Behind a 1U rack unit, fourteen mains cords must be tied down so that a tug does not reach their plugs. The support bolts to the unit's rear panel, which has M4 threads at x ±206 mm from the middle, 11.85 and 31.85 above the underside. Plugs sit at 21.85 high, spread from x −188 to 182. Rack ears stand 432 apart on either side, and there is 120 mm of room behind the panel. The cords weigh 20 N together; one may be pulled with 50 N at mid-span without leaving a bend. Staff also draw the unit out of the rack by this piece. Indoors, 4,000 a year.

A shelf low down leaves the plugs free above it. It is 431 mm wide, 0.5 mm clear of each ear, and runs from 34 to 82 mm behind the panel. Fourteen lanced bridges, 30.5 mm apart, give every cord its own tie point, with 3.7 mm between strap and shelf. They are 29 mm long for 5.2 mm of height, so the strap stretches without tearing.

The long span is the weak direction, so both edges are folded into hems 4.6 mm high. Gussets, 38 mm high at the panel and 8 at their rear ends, lead the load into 14 mm flanges with four 5 mm holes. An opening 410 mm wide ahead of the shelf saves weight; round 10 mm reliefs end the front hem there.

I use 1.52 mm DC01, punched and lanced on a turret, folded and powder coated. The cords' 20 N is spread along the span, so it loads the ends like two thirds of that, 13 N, at the middle; with the 50 N pull that makes 63 N. There I estimate 206 MPa at the ends against a yield near 220: a thin reserve, to be tested.

The part in CadQuery (millimetres):

```python
"""Cord tray. A shelf with tie bridges, hemmed along both edges, on two gussets whose flanges lie on the rear panel.

x runs from the unit's middle, z from its underside, and y from its front: the rear panel's outside is y = D.
"""

from math import radians, tan
import cadquery as cq

D = 236
H = 43.7
MID = H / 2
EAR_ROWS = (MID - 10, MID + 10)
TRAY_SCREW_X = 206
TRAY_W, TRAY_FROM, TRAY_TO, TRAY_OPEN = 431, 270, 318, 410
GUSSET_FROM, GUSSET_TO, GUSSET_H, GUSSET_END, TRAY_FLANGE = 246, 292, 38, 8, 14
TRAY_T, TRAY_R, TRAY_RELIEF = 1.52, 1, 3.2  # 16 gauge
HEM, HEM_R = 6, 0.8
CORNER_D, CORNER_AT = 10, (TRAY_OPEN / 2 - 5, TRAY_FROM - 1.5)  # round reliefs at the ends of the front hem
BRIDGES, BRIDGE_PITCH, BRIDGE_Y, BRIDGE_W, BRIDGE_H = 14, 30.5, (TRAY_FROM + TRAY_TO) / 2, 7, 5.2
BRIDGE_L = 29
BRIDGE_X = [(i - (BRIDGES - 1) / 2) * BRIDGE_PITCH for i in range(BRIDGES)]
TRAY_SCREWS = [(s * TRAY_SCREW_X, z) for s in (-1, 1) for z in EAR_ROWS]
TRAY_HOLE = 5


def bridge(length, width, h, t):
    """A strap along y, lanced h up from a sheet whose underside is z = 0."""
    foot, top, knee = length / 2, length / 2 - h, t / 2 * tan(radians(45 / 2))
    side = [(top - knee, h), (foot - knee, 0), (foot + knee, 0), (foot + knee, t), (top + knee, h + t)]
    other = [(-y, z) for y, z in reversed(side)]
    return cq.Workplane("YZ").polyline(side + other).close().extrude(width / 2, both=True)


def hem(y, way, reach, t):
    """A hem folded up and back from the sheet's edge at y, reaching as far to both sides."""
    outer, inner = HEM_R + t, HEM_R
    return (
        cq.Workplane("YZ")
        .moveTo(y, 0)
        .threePointArc((y + way * outer, outer), (y, 2 * outer))
        .lineTo(y - way * HEM, 2 * outer)
        .lineTo(y - way * HEM, 2 * outer - t)
        .lineTo(y, 2 * outer - t)
        .threePointArc((y + way * inner, outer), (y, t))
        .close()
        .extrude(reach, both=True)
    )


t, half, start = TRAY_T, TRAY_W / 2, D + TRAY_RELIEF
front, rear = TRAY_FROM + HEM_R + t, TRAY_TO - HEM_R - t

# floor and gussets, bent from one sheet
inside = (
    cq.Workplane("XY", origin=(0, start, t))
    .box(TRAY_W - 2 * t, GUSSET_TO - start, GUSSET_H, centered=(True, False, False))
    .edges("|Y and <Z")
    .fillet(TRAY_R)
)
tray = (
    cq.Workplane("XY", origin=(0, start, 0))
    .box(TRAY_W, GUSSET_TO - start, GUSSET_H, centered=(True, False, False))
    .edges("|Y and <Z")
    .fillet(TRAY_R + t)
    .cut(inside)
)
slope = (
    cq.Workplane("YZ")
    .polyline([(GUSSET_FROM, GUSSET_H), (GUSSET_TO, GUSSET_END), (GUSSET_TO, GUSSET_H)])
    .close()
    .extrude(half, both=True)
)
tray = tray.cut(slope)

# flanges on the rear panel
flange_inside = (
    cq.Workplane("XY", origin=(half - TRAY_FLANGE, D + t, TRAY_RELIEF))
    .box(TRAY_FLANGE - t, TRAY_RELIEF, GUSSET_H - TRAY_RELIEF, centered=False)
    .edges("|Z and >X and <Y")
    .fillet(TRAY_R)
)
flange = (
    cq.Workplane("XY", origin=(half - TRAY_FLANGE, D, TRAY_RELIEF))
    .box(TRAY_FLANGE, TRAY_RELIEF, GUSSET_H - TRAY_RELIEF, centered=False)
    .edges("|Z and >X and <Y")
    .fillet(TRAY_R + t)
    .cut(flange_inside)
)
tray = tray.union(flange).union(flange.mirror("YZ"))

# shelf behind the gussets
shelf = cq.Workplane("XY", origin=(0, GUSSET_TO, 0)).box(
    2 * (half - TRAY_RELIEF), rear - GUSSET_TO, t, centered=(True, False, False)
)
tray = tray.union(shelf)

# opening in front of the shelf, with its round corner reliefs
corner_x, corner_y = CORNER_AT
reach = corner_x - CORNER_D / 2
opening = (
    cq.Workplane("XY")
    .moveTo(0, D)
    .lineTo(TRAY_OPEN / 2, D)
    .lineTo(TRAY_OPEN / 2, corner_y)
    .threePointArc((corner_x, corner_y + CORNER_D / 2), (reach, corner_y))
    .lineTo(reach, front)
    .lineTo(0, front)
    .close()
    .extrude(t)
    .mirror("YZ", union=True)
)
tray = tray.cut(opening)

tray = tray.union(hem(front, -1, reach, t)).union(hem(rear, 1, half - TRAY_RELIEF, t))

# tie bridges
slots = (
    cq.Workplane("XY")
    .pushPoints([(x, BRIDGE_Y) for x in BRIDGE_X])
    .rect(BRIDGE_W, BRIDGE_L)
    .extrude(t)
)
tray = tray.cut(slots)
strap = bridge(BRIDGE_L, BRIDGE_W, BRIDGE_H, t)
for x in BRIDGE_X:
    tray = tray.union(strap.translate((x, BRIDGE_Y, 0)))

# screw holes in the flanges
holes = (
    cq.Workplane("XZ", origin=(0, D, 0))
    .pushPoints(TRAY_SCREWS)
    .circle(TRAY_HOLE / 2)
    .extrude(-t)
)
result = tray.cut(holes)
```
